Inside a micro servo, one gear has to turn around a fixed post and still be carried at both ends. Take the post's top as zero.

The post is 4.2 mm across and runs down past the gear. A bush in it has a 1.2 mm bore, from −1.3 to +0.15. The upper bush, also 1.2, runs from 4.35 to 5.8.

Another axis stands 5.5 mm away. On it are the driver, 18 teeth, module 0.15, 20°, shift +0.4, from −2.3 to −1.3; a plain pinion 3.72 across, from −1.1 to 2.4, which must be cleared; and the driven wheel, 45 teeth, module 0.2, 25°, shift −0.3, from 2.4 to 4.15. Ratios are 3.06 in and 4.5 out. Below −2.3 another wheel turns, and the case leaves 8.7 mm of diameter around the input teeth.

Stall torque 0.095 N m; free speed 2,780 rpm; 5,000 a year. We have no hob this fine.

The input teeth lie below the top of the post and the output teeth above it, so the gear becomes a bell. Its 55-tooth rim hangs around the post, and its ten-tooth pinion stands on top. Neither set can be hobbed here, and the shape would otherwise need joints, so it is metal injection moulded in one piece from 16MnCr5 and case hardened.

The bell is 4.6 mm inside, 0.2 mm clear of the post all round, and 6.6 mm outside. That gives a 1.0 mm wall and passes the neighbouring pinion by 0.34 mm. The rim is 0.8 mm wide and 8.45 mm across.

Solid journals replace a pin. The upper one takes about 75 N at stall, 0.73 mm from its shoulder: 75 × 0.73 ÷ 0.163 mm³ = 335 MPa. It is ground to 1.185 mm. The lower one, hidden in the bell, carries less and stays as moulded at 1.17 mm, with more play. The gate sits in a dimple in the rim's lower face.

The model, in CadQuery:

```python
"""Second gear, solid with its journals. It is drawn finished: stock, here 0, is what grinding takes off the upper journal and its thrust face.

The solid's z = 0 is the rim's lower face, 2.1 mm below the post's top. The constants give heights in the case, where the post's top, BRIDGE_Z, is at 20.
"""

import math
import cadquery as cq

UPPER_SEAM = 19.4
EDGE_BREAK = 0.1


class Teeth:
    def __init__(self, module, angle, count, shift, addendum, dedendum, thinning):
        self.module, self.angle, self.count, self.shift = module, angle, count, shift
        self.addendum, self.dedendum, self.thinning = addendum, dedendum, thinning


STAGE_2_WHEEL = Teeth(0.15, 20, 55, -0.35, 1, 1.4, 0.02)
STAGE_3_PINION = Teeth(0.2, 25, 10, 0.3, 0.85, 1.25, 0.02)
LIP_H = 0.6
SMALL_LEAD_IN = 0.15
ROOF_Z = 24.5
BRIDGE_Z = UPPER_SEAM + LIP_H
END_BUSH_BORE, END_BUSH_SHANK = 1.2, 1.3
FLANGE_T = 0.15
JOURNAL_PLAY = 0.015
THRUST_GAP = 0.05
SECOND_WHEEL_Z, SECOND_FACE, SECOND_HUB_D, SECOND_COLLAR_D = 17.9, 0.8, 2.2, 1.6
BELL_D, BELL_TOP, BELL_R, BELL_ROOM_D, BELL_ROOM_Z = 6.6, 22, 0.6, 4.6, 20.6
BELL_JOURNAL_PLAY = 0.03  # the lightly loaded journal inside the bell is not ground
THIRD_WHEEL_Z = 22.4
THIRD_FACE = 1.75
TOOTH_CHAMFER = 0.1
DIMPLE_D, DIMPLE_H, DIMPLE_R = 1, 0.1, 3  # each gate lies sunk, away from the thrust faces
SECOND_HUB_Z, UPPER_THRUST_Z = BRIDGE_Z + FLANGE_T + THRUST_GAP, ROOF_Z - FLANGE_T - THRUST_GAP


def polar(r, angle):
    return (r * math.cos(angle), r * math.sin(angle))


def tip_d(teeth):
    return teeth.module * (teeth.count + 2 * teeth.shift + 2 * teeth.addendum)


def tooth_flank(teeth, top_d):
    """One flank of the tooth on +x as (radius, angle): the bottom of the gap, the end of the root's round, and five points of the involute."""
    alpha, pitch_r = math.radians(teeth.angle), teeth.module * teeth.count / 2
    base_r, root_r = pitch_r * math.cos(alpha), pitch_r + teeth.module * (teeth.shift - teeth.dedendum)
    thickness = teeth.module * (math.pi / 2 + 2 * teeth.shift * math.tan(alpha)) - teeth.thinning
    half = thickness / (2 * pitch_r) + math.tan(alpha) - alpha
    # The root is one full round, tangent to both flanks; under the base circle they run radially
    gap, start = math.pi / teeth.count - half, 0
    for _ in range(100):
        start = max(0, root_r / base_r - math.tan(math.pi / 4 - (gap + start) / 2))
    end = math.sqrt((top_d / 2 / base_r) ** 2 - 1)
    rolls = [start + (end - start) * k / 4 for k in range(5)]
    involute = [(base_r * math.hypot(1, roll), half - roll + math.atan(roll)) for roll in rolls]
    foot = involute[0] if start else (root_r / math.tan(math.pi / 4 - gap / 2), half)
    return [(root_r, math.pi / teeth.count), foot, *involute]


def gear_outline(workplane, teeth, top_d):
    """Involute teeth out to top_d, the first on +x."""
    root, foot, *involute = tooth_flank(teeth, top_d)
    step = 2 * math.pi / teeth.count
    outline = workplane.moveTo(*polar(foot[0], -foot[1]))
    for k in range(teeth.count):
        def at(corner, side):
            return polar(corner[0], k * step + side * corner[1])

        if foot != involute[0]:
            outline = outline.lineTo(*at(involute[0], -1))
        outline = (
            outline.spline([at(corner, -1) for corner in involute])
            .threePointArc(at(involute[-1], 0), at(involute[-1], 1))
            .spline([at(corner, 1) for corner in reversed(involute)])
        )
        if foot != involute[0]:
            outline = outline.lineTo(*at(foot, 1))
        outline = outline.threePointArc(at(root, 1), polar(foot[0], (k + 1) * step - foot[1]))
    return outline.close()


def tooth_gaps(teeth, bottom, top):
    """What is cut from a blank to leave its teeth."""
    ring = cq.Workplane("XY", origin=(0, 0, bottom)).circle(tip_d(teeth) / 2 + teeth.module)
    return gear_outline(ring, teeth, tip_d(teeth) + teeth.module / 10).extrude(top - bottom)


def blank(corners, base):
    """A turned blank from the (radius, height in the case) corners of its outside, with z = 0 at the height base."""
    points = [(r, z - base) for r, z in [(0, corners[0][1]), *corners, (0, corners[-1][1])]]
    return cq.Workplane("XZ").polyline(points).close().revolve(360, (0, 0, 0), (0, 1, 0))


def circles(part, d, height):
    return part.edges("%CIRCLE").filter(lambda e: abs(e.radius() - d / 2) < 1e-4 and abs(e.Center().z - height) < 1e-4)


def journal(d, shoulder, end, lead_in=SMALL_LEAD_IN):
    """The corners of a journal, in the order of their heights."""
    return sorted([(d / 2, shoulder), (d / 2, end + math.copysign(lead_in, shoulder - end)), (d / 2 - lead_in, end)], key=lambda corner: corner[1])


def rim(teeth, bottom, top, chamfers=(TOOTH_CHAMFER, TOOTH_CHAMFER)):
    """The corners of a gear's blank; the teeth's ends are chamfered where they slide into mesh."""
    r, (low, high) = tip_d(teeth) / 2, chamfers
    return list(dict.fromkeys([(r - low, bottom), (r, bottom + low), (r, top - high), (r - high, top)]))


stock = 0

base, pinion_top = SECOND_WHEEL_Z, THIRD_WHEEL_Z + THIRD_FACE
lower_d, upper_d = END_BUSH_BORE - BELL_JOURNAL_PLAY, END_BUSH_BORE - JOURNAL_PLAY + 2 * stock

# The bell reaches down over the post
bell = (
    cq.Workplane("XY")
    .circle(BELL_D / 2)
    .extrude(BELL_TOP - base)
    .edges(">Z")
    .fillet(BELL_R)
    .union(cq.Workplane("XY").circle(tip_d(STAGE_2_WHEEL) / 2).extrude(SECOND_FACE))
    .cut(cq.Workplane("XY").circle(BELL_ROOM_D / 2).extrude(BELL_ROOM_Z - base))
)

shaft = blank(
    [
        *journal(lower_d, SECOND_HUB_Z, SECOND_HUB_Z - FLANGE_T - END_BUSH_SHANK),
        (SECOND_HUB_D / 2, SECOND_HUB_Z),
        (SECOND_HUB_D / 2, BELL_TOP),
        *rim(STAGE_3_PINION, BELL_TOP, pinion_top, (0, TOOTH_CHAMFER)),
        (SECOND_COLLAR_D / 2, pinion_top),
        (SECOND_COLLAR_D / 2, UPPER_THRUST_Z + stock),
        *journal(upper_d, UPPER_THRUST_Z + stock, UPPER_THRUST_Z + FLANGE_T + END_BUSH_SHANK),
    ],
    base,
)
shaft = (
    circles(shaft, lower_d, SECOND_HUB_Z - base)
    .add(circles(shaft, upper_d, UPPER_THRUST_Z + stock - base))
    .fillet(EDGE_BREAK)
)

result = (
    bell.union(shaft)
    .cut(tooth_gaps(STAGE_2_WHEEL, 0, SECOND_FACE))
    .cut(tooth_gaps(STAGE_3_PINION, BELL_TOP - base, pinion_top - base))
    .cut(cq.Workplane("XY").center(DIMPLE_R, 0).circle(DIMPLE_D / 2).extrude(DIMPLE_H))
)
```
